Your piece is the upper shell of a quadcopter's front left arm, which carries one geared rotor. Datum: floor under the rotor shaft, x outward, z up.

- Motor: 8.5 × 20 mm can at x = -12, from z = 26.3 to 46.3, leads at the top. It gets warm.
- Shaft: 1.95 mm, in two bushes of 5 mm outside diameter and 2 mm length. The gear's hub ends at z = 26.1, the propeller's stem starts at z = 43.8.
- Blades pass overhead: within 18 mm of the shaft, stay below z = 48.5.
- A lower cover meets this shell at z = 30, with screws from below at x = -21.3 and -45. Its two props hold the motor from below at z = 26.3. It carries an 18 mm lamp strip at x = -33.1, whose back at z = 26.5 needs a stop. A guard's screw comes up at x = 14.
- Body: 3.2 mm posts, with screws from above at (-60.5, -4), seat z = 28, and (-75.5, -4), seat z = 36.7. Its wall crosses the arm along x = -58.7 - 0.75 y.

All screws are 1.4 mm. The rotor lifts 0.5 N with 6 mN·m of torque. The 132 g aircraft falls from 1 m now and then. Keep it light. 200,000 a year.

The gears only run well if motor and shaft stand parallel, so one moulding holds both. It is polypropylene, light and tough in a fall, with 0.8 mm walls and open below for a plain two-plate mould. The pod's bevelled rim is cored from below to walls of about 0.8 mm, which thicken to 1.3 mm where they meet at the top. Solid, 3.6 mm wide at its foot and 2.7 mm high, it would sink, cool slowly and add weight.

The shaft tower has a 4.9 mm seat at each end, so the 5 mm bushes press in against shoulders far apart. The motor's sleeve grips the can on four narrow lands, 8.4 mm across and without draft, so it can't lean. Air passes in the flutes between them. The lands end in stops on the can's rim, and the cover's props hold it from below, since a grip in polypropylene relaxes. The leads cross above the can and go down a duct beside it. Two cheeks join sleeve and tower.

At the root, lift presses the inner eye on its post with 0.5 × 60.5 / 15 = 2 N, and pulls at the outer screw with 0.5 + 2 = 2.5 N. A 1.4 mm rib hangs from the roof, deepest at the outer screw, and rises to the inner one. The shallow panels on top are styling.

The part in CadQuery (millimetres):

```python
"""Front left arm."""

import math
import cadquery as cq

WALL = 1  # flange of the lamp's lens
THIN = 0.8  # walls, in PP
DRAFT = 1
PIN_DRAFT = 0.6
SHUT_OFF = 3  # the edges of the sleeve's slots lean so far, since the mould's halves shut along them
PLAY = 0.1
PRESS = 0.1
SEAM = 30  # arm meets cover
PILOT, CLEAR, BOSS_D, WELL_D = 1.1, 1.6, 3.2, 3
LAND = 2.6  # the straight part of a cored hole
SPIGOT = SEAM - 1
ROTOR_X, ROTOR_Y = 70, 68.2
SWEEP = 39
FLANK = ((23.8, 47.2), (25.1, 12.6))
ARM_ROWS = [(-12, 7.1, 23.9, 32.5, 35.2), (-82, 11.2, 20.75, 35.2, 38)]  # x, half width, bottom, shoulder, top
ARM_BEVEL = 2.8
PANELS = [
    [(-19.6, 2.4, 2), (-33.4, 3.2, 1.2), (-39, -3.5, 1.2), (-19.6, -2.4, 2)],
    [(-35.8, 3.4, 1.2), (-53.6, 4.5, 2), (-61.2, -4.9, 2), (-41.6, -3.7, 1.2)],
]
PANEL_LINE, PANEL_DEPTH = 1, 0.55
COVER_SCREWS = (-21.3, -45)
ROOT_DEPTH, ROOT_SCREW_AT, ROOT_PITCH = 6, (-60.5, 4), 15
ROOT_SEATS, ROOT_LAND, ROOT_RIB_T, ROOT_RIB_END = (28, 36.7), 1.4, 1.4, -38
POD_R, POD_TIP_X, POD_TIP_R, POD_DECK, POD_RIM = 13.2, -16, 5.2, 32.3, 35
TOWER_D, TOWER_TOP, TOWER_FOOT, SLEEVE_D, SLEEVE_TOP, SLEEVE_SLOT = 7.4, 43.5, 26.8, 10.2, 48.3, (1.7, 41.5)
RIM_GAP = 6.3  # half the opening at the outer end of the pod's rim
EAR_X = 14
EAR_D = 3.4
EAR_TOP = 33.2
LENS_X = -33.1
LENS_SEAT_Z = 24.7
STRIP_T = 0.8
MODULE = 0.3
PINION_TEETH = 10
WHEEL_TEETH = 70
MOTOR_X = -MODULE * (PINION_TEETH + WHEEL_TEETH) / 2
MOTOR_D = 8.5
MOTOR_L = 20
MOTOR_Z = 26.3
SEAT_LAND, SEAT_STOP, DUCT_X, DUCT_D = 0.5, 0.8, MOTOR_X - 4.2, 2
BUSH_D, BUSH_L, BUSH_PROUD = 5, 2, 0.3
SIDES = (1, -1)


def tan(degrees):
    return math.tan(math.radians(degrees))


def whole(half):
    """A right half outline together with its mirror image."""
    return [*half, *[(-y, z) for y, z in half[::-1]]]


def oblong(x0, x1, y0, y1):
    return [(x0, y0, 0), (x1, y0, 0), (x1, y1, 0), (x0, y1, 0)]


def neighbours(corners):
    return zip([corners[-1], *corners[:-1]], corners, [*corners[1:], corners[0]])


def inset(corners, by):
    """The outline moved inward."""
    hand = math.copysign(1, sum(a[0] * b[1] - a[1] * b[0] for a, b, _ in neighbours(corners)))
    moved = []
    for before, corner, after in neighbours(corners):
        a = cq.Vector(corner[0] - before[0], corner[1] - before[1]).normalized()
        b = cq.Vector(after[0] - corner[0], after[1] - corner[1]).normalized()
        step = cq.Vector(-a.y - b.y, a.x + b.x) * (hand * by / (1 + a.dot(b)))
        radius = corner[2] and max(corner[2] - math.copysign(1, hand * a.cross(b).z) * by, 0.3 * corner[2])
        moved.append((corner[0] + step.x, corner[1] + step.y, radius))
    return moved


def ring(corners, z):
    """A closed wire with rounded corners, at height z."""
    bends = []
    for trio in neighbours(corners):
        before, at, after = (cq.Vector(c[0], c[1], z) for c in trio)
        radius = trio[1][2]
        if not radius:
            bends.append([at])
            continue
        a, b = (before - at).normalized(), (after - at).normalized()
        half = a.getAngle(b) / 2
        back = radius / math.tan(half)
        middle = at + (a + b).normalized() * (radius / math.sin(half) - radius)
        bends.append([at + a * back, middle, at + b * back])
    edges = []
    for _, bend, following in neighbours(bends):
        if len(bend) > 1:
            edges.append(cq.Edge.makeThreePointArc(*bend))
        edges.append(cq.Edge.makeLine(bend[-1], following[0]))
    return cq.Wire.assembleEdges(edges)


def ruled(*wires):
    return cq.Workplane(obj=cq.Solid.makeLoft(list(wires), True))


def prism(corners, z0, z1, draft):
    """The outline at z0, narrowing toward z1 by its draft."""
    return ruled(ring(corners, z0), ring(inset(corners, abs(z1 - z0) * tan(draft)), z1))


def cone(x, y, z0, z1, d0, d1):
    solid = cq.Solid.makeCone(d0 / 2, d1 / 2, abs(z1 - z0), cq.Vector(x, y, z0), cq.Vector(0, 0, z1 - z0))
    return cq.Workplane(obj=solid).rotate((x, y, 0), (x, y, 1), 45)


def rod(x, y, z0, z1, d):
    return cq.Workplane(cq.Plane((x, y, z0), (1, 1, 0), (0, 0, 1))).circle(d / 2).extrude(z1 - z0)


def post(x, y, root, tip, d):
    """A drafted post or core pin, d across at its tip."""
    return cone(x, y, root, tip, d + 2 * abs(tip - root) * tan(PIN_DRAFT), d)


def pilot(x, y, mouth, way=-1):
    """A blind hole for a screw; past its land it tapers to core the boss."""
    return rod(x, y, mouth, mouth + way * LAND, PILOT).union(
        cone(x, y, mouth + way * LAND, mouth + way * 5.2, PILOT, PILOT - 0.1)
    )


def root_eye(x, y, seat):
    """A tube that takes a post from below and a screw from above, and the three holes in it."""
    foot, head = seat - 0.8, seat + ROOT_LAND
    tube = post(x, y, max(head, ARM_ROWS[1][-1]), foot, WELL_D + 2 * THIN)
    return tube, [
        post(x, y, 40, head, WELL_D),
        rod(x, y, seat, head, CLEAR),
        cone(x, y, seat, foot - 0.1, BOSS_D + PLAY, BOSS_D + 3 * PLAY),
    ]


def arm_skin(t=0):
    """The beam of an arm above the seam."""
    wires = []
    for x, half, _, shoulder, top in ARM_ROWS:
        w = half - t
        profile = whole([(w, SEAM - t / 2), (w - 0.1, shoulder - 0.4 * t), (w - 0.1 - ARM_BEVEL + 0.6 * t, top - t)])
        wires.append(cq.Wire.makePolygon([cq.Vector(x - t, y, z) for y, z in profile], close=True))
    return ruled(*wires)


def pod_ring(t, z):
    """The pear-shaped outline of a gear pod."""
    big, small = POD_R - t, POD_TIP_R - t
    sin = (POD_R - POD_TIP_R) / -POD_TIP_X
    cos = math.sqrt(1 - sin ** 2)
    return (
        cq.Workplane("XY", origin=(0, 0, z))
        .moveTo(-big * sin, -big * cos)
        .threePointArc((big, 0), (-big * sin, big * cos))
        .lineTo(POD_TIP_X - small * sin, small * cos)
        .threePointArc((POD_TIP_X - small, 0), (POD_TIP_X - small * sin, -small * cos))
        .close()
        .val()
    )


def pod_skin(t=0):
    return ruled(pod_ring(t, SEAM - t / 2), pod_ring(t + 0.1, POD_DECK - t))


def past_root(depth):
    """In the arm's frame, all that lies deeper inside the body; its face is drafted from the seam."""
    lean = 15 * tan(1.5)
    room = (
        cq.Workplane("XZ")
        .polyline([(0, SEAM), (-lean, SEAM + 15), (40, SEAM + 15), (40, SEAM - 15), (-lean, SEAM - 15)])
        .close()
        .extrude(30, both=True)
    )
    a, b = (cq.Vector(*c) for c in FLANK)
    inward = (b - a).normalized().cross(cq.Vector(0, 0, 1))
    shaft, way = cq.Vector(ROTOR_X, ROTOR_Y), cq.Vector(-1, -tan(SWEEP))
    flank = cq.Plane(shaft + way * ((depth - (shaft - a).dot(inward)) / way.dot(inward)), inward, (0, 0, 1))
    station = cq.Location(shaft, cq.Vector(0, 0, 1), SWEEP)
    return cq.Workplane(obj=room.val().moved(station.inverse * cq.Location(flank)))


def arm_top_room(t):
    return arm_skin(t).union(pod_skin(t))


def motor_seat():
    """The bore for an 8520 can. Four lands without draft grip its whole length and end in stops on its rim; the flutes between them pass air.
    Its leads cross the room over the end cap and go down the duct."""
    top, roof, mouth = MOTOR_Z + MOTOR_L, SLEEVE_TOP - THIN, TOWER_FOOT - 1
    bore = cone(0, 0, mouth, roof, MOTOR_D + 0.8, MOTOR_D + 0.2)
    land = prism(oblong(-7, 7, -SEAT_LAND / 2, SEAT_LAND / 2), mouth, roof, -PIN_DRAFT)
    for a in (45, 135):
        bore = bore.cut(land.rotate((0, 0, 0), (0, 0, 1), a))
    lead_in = cone(0, 0, TOWER_FOOT - 0.1, TOWER_FOOT + 0.8, MOTOR_D + 0.5, MOTOR_D - PRESS)
    bore = (
        bore.union(rod(0, 0, mouth, top, MOTOR_D - PRESS))
        .union(rod(0, 0, top, roof, MOTOR_D - 2 * SEAT_STOP))
        .union(lead_in)
    )
    return [
        bore.translate((MOTOR_X, 0, 0)),
        post(DUCT_X, 0, mouth, roof, DUCT_D),
        prism(oblong(DUCT_X - 2, DUCT_X + 1, -1.7, 1.7), mouth, 34.6, DRAFT),
    ]


def root_rib():
    """The rib under an arm's roof: deepest at the outer screw, it rises to the inner one and runs out toward the pod."""
    x, y = ROOT_SCREW_AT
    inner = x - ROOT_PITCH
    foot, neck, top = ROOT_SEATS[0] + PLAY, inner + BOSS_D / 2 + 0.4, ARM_ROWS[1][-1]
    half = [(inner, ROOT_RIB_T / 2), (x, ROOT_RIB_T / 2), (ROOT_RIB_END, THIN / 2)]
    plan = [*[(u, y + v, 0) for u, v in half], *[(u, y - v, 0) for u, v in half[::-1]]]
    side = [
        (neck + 0.1, ROOT_SEATS[1] - 3.2),
        (x - 2, foot),
        (x + 3, foot),
        (ROOT_RIB_END - 0.5, 35.6),
        (ROOT_RIB_END - 0.5, top),
        (neck, top),
    ]
    return prism(plan, foot, top, -PIN_DRAFT).intersect(
        cq.Workplane("XZ", origin=(0, y, 0)).polyline(side).close().extrude(2, both=True)
    )


def root_tongue():
    """The strip of the roof that goes on to the inner screw."""
    x, y = ROOT_SCREW_AT
    inner = x - ROOT_PITCH
    return (
        cq.Workplane("XY", origin=(0, 0, 35))
        .polyline([(inner, y + 1.8), (inner, y - 1.8), (x - 4, y - 5), (x + 6, y - 5), (x + 6, y + 2.7), (x - 4, y + 2.7)])
        .close()
        .extrude(5)
    )


def tower_bore():
    """Two bush seats with lead-ins; wheel and propeller keep the bushes against their shoulders."""
    seat, depth = (BUSH_D - PRESS) / 2, BUSH_L - BUSH_PROUD
    return (
        cq.Workplane("XZ")
        .polyline([
            (0, TOWER_FOOT),
            (seat + 0.3, TOWER_FOOT),
            (seat, TOWER_FOOT + 0.3),
            (seat, TOWER_FOOT + depth),
            (seat - 0.25, TOWER_FOOT + depth),
            (seat - 0.4, TOWER_TOP - depth),
            (seat, TOWER_TOP - depth),
            (seat, TOWER_TOP - 0.3),
            (seat + 0.3, TOWER_TOP),
            (0, TOWER_TOP),
        ])
        .close()
        .revolve(360, (0, 0), (0, 1))
    )


def arm_top():
    """A right arm with the top of its pod, the shaft tower and the motor sleeve."""
    root_x, root_y = ROOT_SCREW_AT
    outer_eye, outer_holes = root_eye(root_x, root_y, ROOT_SEATS[0])
    inner_eye, inner_holes = root_eye(root_x - ROOT_PITCH, root_y, ROOT_SEATS[1])
    under = arm_top_room(THIN / 2).union(
        cq.Workplane("XY", origin=(-80, -15, 20)).box(100, 30, SEAM - 20, centered=False)
    )
    cap, (slot_w, slot_z) = SLEEVE_D / 2, SLEEVE_SLOT
    arm = arm_skin().union(pod_skin())

    # Bevelled rim of the pod, open at both sides and at its outer end
    rim = ruled(pod_ring(0.1, POD_DECK), pod_ring(2.8, POD_RIM)).cut(
        ruled(pod_ring(3.7, POD_DECK), pod_ring(3.5, POD_RIM))
    )
    rim = rim.cut(
        cq.Workplane("YZ", origin=(4, 0, 0))
        .polyline(whole([(RIM_GAP, POD_DECK), (RIM_GAP + 1.5, POD_RIM + 1)]))
        .close()
        .extrude(16)
    )
    rim = rim.cut(
        cq.Workplane("XZ")
        .polyline([(-2.6, POD_DECK), (1.6, POD_DECK), (2.4, POD_RIM + 1), (-3.4, POD_RIM + 1)])
        .close()
        .extrude(20, both=True)
    )
    rim = rim.cut(cq.Workplane("XY", origin=(-30, -20, SEAM)).box(15.4, 40, 10, centered=False))
    arm = arm.union(rim)

    # Tower, sleeve and the two cheeks between them
    arm = arm.union(post(0, 0, POD_DECK - 0.5, TOWER_TOP, TOWER_D))
    sleeve = cone(MOTOR_X, 0, POD_DECK - 0.5, SLEEVE_TOP, SLEEVE_D + 0.4, SLEEVE_D).faces(">Z").edges().fillet(0.7)
    arm = arm.union(sleeve)
    arm = arm.union(post(DUCT_X, 0, POD_DECK, SLEEVE_TOP, DUCT_D + 2 * THIN - 0.2))
    cheek = [
        (0, TOWER_D / 2 - 0.1, 0),
        (MOTOR_X + 0.5, cap - 0.1, 0),
        (MOTOR_X + 0.5, 0.1 - cap, 0),
        (0, 0.1 - TOWER_D / 2, 0),
    ]
    arm = arm.union(prism(cheek, TOWER_TOP, POD_DECK - 0.5, -PIN_DRAFT))
    between = [
        (-3.3, 3.15, 0.5),
        (MOTOR_X + cap + 0.2, 3.55, 0.5),
        (MOTOR_X + cap + 0.2, -3.55, 0.5),
        (-3.3, -3.15, 0.5),
    ]
    arm = arm.cut(prism(between, TOWER_TOP + 0.1, POD_DECK, PIN_DRAFT))
    arm = arm.union(cone(EAR_X, 0, SEAM, EAR_TOP, EAR_D + 0.1, EAR_D))
    arm = arm.union(prism(oblong(POD_R - 1.5, EAR_X, -1.3, 1.3), SEAM, EAR_TOP - 0.2, DRAFT))
    arm = arm.cut(arm_top_room(THIN))

    # Pockets that core the rim from below, clear of the sleeve and of the rim's ends
    core = ruled(pod_ring(1, POD_DECK - 1), pod_ring(1.05, POD_DECK - 0.2), pod_ring(2.55, POD_DECK + 1.3)).cut(
        ruled(pod_ring(2.9, POD_DECK - 1), pod_ring(2.8, POD_DECK + 1.3))
    )
    for x_in, x_out, y_in, lean in ((ARM_ROWS[0][0], -3.45, 5.6, 4), (2, 20, 7, 12)):
        for s in SIDES:
            room = prism(oblong(x_in, x_out, *sorted((s * y_in, s * 20))), SEAM, POD_RIM, lean)
            arm = arm.cut(core.intersect(room))

    # Outlined panels
    (x0, *_, z0), (x1, *_, z1) = ARM_ROWS
    roof_z = z0 - x0 * (z1 - z0) / (x1 - x0)
    tilt = math.degrees(math.atan((z1 - z0) / (x0 - x1)))
    for panel in PANELS:
        backing = prism(inset(panel, -0.5), -0.6, -PANEL_DEPTH - THIN, 12).cut(
            prism(inset(panel, PANEL_LINE + 0.5), -0.6, -PANEL_DEPTH - THIN, -12)
        )
        groove = prism(panel, 0.05, -PANEL_DEPTH, 20).cut(
            prism(inset(panel, PANEL_LINE), 0.05, -PANEL_DEPTH, -20)
        )
        arm = arm.union(backing.rotate((0, 0, 0), (0, 1, 0), tilt).translate((0, 0, roof_z)))
        arm = arm.cut(groove.rotate((0, 0, 0), (0, 1, 0), tilt).translate((0, 0, roof_z)))
    arm = arm.cut(past_root(ROOT_DEPTH).cut(root_tongue()))

    # Inside
    keeper = prism(
        oblong(LENS_X - 1.5, LENS_X + 2.5, -THIN / 2, THIN / 2), LENS_SEAT_Z + WALL + STRIP_T + PLAY, 40, -PIN_DRAFT
    )  # backs lamp strip and lens
    hanging = [
        cone(0, 0, 40, TOWER_FOOT, TOWER_D + 0.3, TOWER_D - 0.4),
        cone(MOTOR_X, 0, 40, TOWER_FOOT, SLEEVE_D + 1.4, SLEEVE_D + 0.6),
        post(EAR_X, 0, 40, SEAM, EAR_D - 0.3),
        *[post(x, 0, 40, SPIGOT, BOSS_D) for x in COVER_SCREWS],
        root_rib(),
        outer_eye,
        keeper,
    ]
    for h in hanging:
        arm = arm.union(h.intersect(under))
    arm = arm.union(inner_eye)
    for bore in (*motor_seat(), tower_bore()):
        arm = arm.cut(bore)

    # The two slots in the motor's sleeve
    half = slot_w / 2 - PLAY
    slot = prism(oblong(3, 7, -half, half), slot_z, SLEEVE_TOP + 1, -SHUT_OFF)
    for a in (90, 270):
        arm = arm.cut(slot.rotate((0, 0, 0), (0, 0, 1), a).translate((MOTOR_X, 0, 0)))
    arm = arm.cut(
        cq.Workplane("XY", origin=(MOTOR_X, 0, slot_z + 5))
        .pushPoints([(3.4, 0), (-3.4, 0)])
        .rect(1.2, slot_w)
        .extrude(3)
    )

    for x in COVER_SCREWS:
        arm = arm.cut(pilot(x, 0, SPIGOT, 1))
    arm = arm.cut(rod(EAR_X, 0, SEAM, EAR_TOP, PILOT))
    for hole in (*outer_holes, *inner_holes):
        arm = arm.cut(hole)
    return arm


result = arm_top().mirror("XZ")
```
